The blower of our air shower needs the curved wall that gathers air round the wheel and leads it up to the outlet. It passes 0.098 m³/s at about 700 Pa.

Datum is the wheel's axis, seen from the inlet side, x right and y up.
- The wheel is 180 mm across and turns anticlockwise at 2650 rpm.
- Flat side plates close the housing, with their inner faces 92 mm apart. They are joined to this wall all along.
- The outlet points up. Inside, it runs from x 40 to x 160, and it ends at y 138 against a flange with an opening of 120 x 92 mm.
- The blower's stand lies below, at y -195.

The air is coarsely filtered room air, upstream of the H14 filter, at 5 to 40 °C. Each booth has two blowers, and we build 500 booths a year.

Air leaves the wheel all the way round, so the passage must widen toward the outlet. Going anticlockwise from the top, the gap to the wheel grows from 10 to 25, 45 and 70 mm. Three arcs with inside radii of 105, 125 and 145 mm come close to a spiral, and each is a plain rolling step.

The narrow end is the tongue, which keeps most of the air from going round again. It is a bend with a 4 mm radius on the air's side, from which the sheet runs straight up as the outlet's left wall. The outlet passes 0.098 / (0.12 x 0.092) = 8.9 m/s.

The wall is one strip of DC01, 92 mm wide and 1 mm thick, laser-cut, folded at the tongue and rolled. Across 92 mm, 700 Pa stress it by only about 4 MPa. Plated steel will do upstream of the H14 filter; the zinc goes on after welding, so that it covers the seams too.

The model, in OpenSCAD:

```openscad
// Scroll wrap.

$fn = 240;

SKIN_T = 1;
PLATE_T = 2;
BLOWER_DECK_H = 580;
BLOWER_H = 380;
SCROLL_W = 92;
SCROLL_RADII = [105, 125, 145];
TONGUE_X = 40;
TONGUE_R = 3;
SCROLL_TOP = 100;
SCROLL_LEFT = 115;
SCROLL_BOTTOM = 135;
SCROLL_RIGHT = 160;
CONNECTOR_L = 60;
OUTLET_Y = BLOWER_DECK_H - BLOWER_H - CONNECTOR_L - PLATE_T;

// Quarter arc that starts at angle a and turns by the signed angle turn.
function arc(centre, r, a, turn) =
    let (n = ceil($fn / 4))
    [for (i = [0 : n]) centre + r * [cos(a + turn * i / n), sin(a + turn * i / n)]];

// Face of the folded sheet that lies d outside the scroll's inside, from the outlet round to the tongue.
function face(d) = concat(
    [[SCROLL_RIGHT + d, OUTLET_Y]],
    arc([SCROLL_RIGHT - SCROLL_RADII[2], SCROLL_RADII[2] - SCROLL_BOTTOM], SCROLL_RADII[2] + d, 0, -90),
    arc([SCROLL_RADII[1] - SCROLL_LEFT, SCROLL_RADII[1] - SCROLL_BOTTOM], SCROLL_RADII[1] + d, -90, -90),
    arc([SCROLL_RADII[0] - SCROLL_LEFT, SCROLL_TOP - SCROLL_RADII[0]], SCROLL_RADII[0] + d, 180, -90),
    arc([TONGUE_X - SKIN_T - TONGUE_R, SCROLL_TOP + SKIN_T + TONGUE_R], TONGUE_R + SKIN_T - d, -90, 90),
    [[TONGUE_X - d, OUTLET_Y]]
);

function reversed(points) = [for (i = [len(points) - 1 : -1 : 0]) points[i]];

module wrap() {
    linear_extrude(SCROLL_W, center = true)
        polygon(concat(face(0), reversed(face(SKIN_T))));
}

wrap();
```
